Side wall of a child-built plywood robot, 20,000 a year. It joins the plates around it and carries one end of the axle. Datum: the robot's face (y = 0, backwards) and lower edge (z = 0).

- Front plate: rear face at y = 3, slots at z = 14 and 61. Top plate: underside at z = 75, slot at y = 37.5. Rear plate: front face at y = 57, slot at z = 17. All are 3 thick, with slots 9.41 x 3.2.
- A 2.3 mm screw enters 4 mm from the rear at z = 7.5.
- A shelf's tab, 9.5 high and 3 thick, arrives at y = 36, z = 46.5.
- Axle: 2 mm, at y = 18, z = 15, 81 rpm, up to 55 N for a moment.
- Door: a 3 x 3 square pin turns at y = 58.5, z = 69.5.
- Rocker switch for a 3 mm panel and a 19.4 opening, body 12.7 wide, centred at y = 10.5, z = 44. It arrives with its leads soldered on.
- No glue.

The switch wants a 3 mm panel, and 3 mm plywood also suits the slots. A laser cuts it, since the tabs need slits only 0.2 wide.

Each tab is 9.5 long, 0.09 more than its slot. Two slits, 4.5 deep, let it spring, so it holds without glue. The rear screw bites into the flanks of a notch 1.5 wide and 4.5 deep.

A closed hole would mean threading a wired switch through it. The opening is therefore a notch, 19.4 high and 14.3 deep, open at the front, where the front plate shuts it.

The axle runs in a plain 2.4 hole. At 55 N the wood bears 55 / (2 x 3) = 9 MPa, which is acceptable for a moment at this slow speed.

The door's pin measures 4.24 across its corners, so it turns in a 4.5 hole. A round ear of 4.5 radius leaves 2.25 mm of wood around it.

The model, in build123d:

```python
"""Left wall."""

from build123d import *

SIDES = (1, -1)  # either side of a tab's middle
PLY = 3
HEIGHT = 75
WALL_DEPTH = 54
BACK_Y = PLY + WALL_DEPTH
TAB = 9.5
TAB_GRIP = 0.09  # set for each batch of plywood by a test cut
SLOT_W = 3.2  # takes the thickest sheet
TAB_LEAD_IN = 0.4
SLIT = 0.2
SLIT_DEPTH = 4.5
FRONT_TABS_Z = (14, 61)
TOP_TAB_Y = 37.5
REAR_TAB_Z = 17
SHELF_Y, SHELF_Z = 36, 46.5  # middle of the shelf's tab
CLEAR_D = 2.4
NOTCH_W, NOTCH_DEPTH = 1.5, 4.5  # a screw bites into the flanks of a notch in the plate's edge
REAR_SCREW_Z = 7.5
HINGE_Y, HINGE_Z = BACK_Y + PLY / 2, 69.5
EAR_R = 4.5
EAR_HOLE_D = 4.5  # the door's square pins turn freely in it
AXLE_Y, AXLE_Z = 18, 15
SWITCH_Z = 44
SWITCH_NOTCH_L, SWITCH_NOTCH_DEPTH = 19.4, 14.3
FOOT = (Align.CENTER, Align.MIN)


def add_tabs(places, length=TAB, slit=SLIT_DEPTH):
    """Tabs on the open sketch, each standing out along the y of its place."""
    with BuildSketch(mode=Mode.PRIVATE) as tab:
        Rectangle(length, PLY, align=FOOT)
        fillet(tab.vertices().group_by(Axis.Y)[-1], TAB_LEAD_IN)
    with Locations(*places):
        add(tab.sketch)
        if slit:
            with Locations(*[(side * length / 4, PLY - slit) for side in SIDES]):
                Rectangle(SLIT, slit, align=FOOT, mode=Mode.SUBTRACT)


def cut_screw_notch(outline, x, y):
    """A notch with a rounded mouth, in an upright edge of the open sketch."""
    with Locations((x, y)):
        Rectangle(2 * NOTCH_DEPTH, NOTCH_W, mode=Mode.SUBTRACT)
    fillet(outline.vertices().sort_by_distance((x, y, 0))[:2], TAB_LEAD_IN)


def wall_outline(axle_hole_d):
    """The wall without its switch notch; x runs back from the face, y up."""
    with BuildSketch() as outline:
        with Locations((PLY, 0)):
            Rectangle(WALL_DEPTH, HEIGHT, align=Align.MIN)
        with Locations((HINGE_Y, HINGE_Z)):
            Circle(EAR_R)
            Circle(EAR_HOLE_D / 2, mode=Mode.SUBTRACT)
        add_tabs([*[Location((PLY, z), 90) for z in FRONT_TABS_Z], Location((TOP_TAB_Y, HEIGHT)), Location((BACK_Y, REAR_TAB_Z), -90)])
        cut_screw_notch(outline, BACK_Y, REAR_SCREW_Z)
        with Locations((SHELF_Y, SHELF_Z)):
            Rectangle(SLOT_W, TAB - TAB_GRIP, mode=Mode.SUBTRACT)
        with Locations((AXLE_Y, AXLE_Z)):
            Circle(axle_hole_d / 2, mode=Mode.SUBTRACT)
    return outline.sketch


with BuildPart() as wall:
    with BuildSketch():
        add(wall_outline(CLEAR_D))
        with Locations((PLY, SWITCH_Z)):  # open at the front, so that the wired switch slides in
            Rectangle(2 * SWITCH_NOTCH_DEPTH, SWITCH_NOTCH_L, mode=Mode.SUBTRACT)
    extrude(amount=PLY)

result = wall.part
```
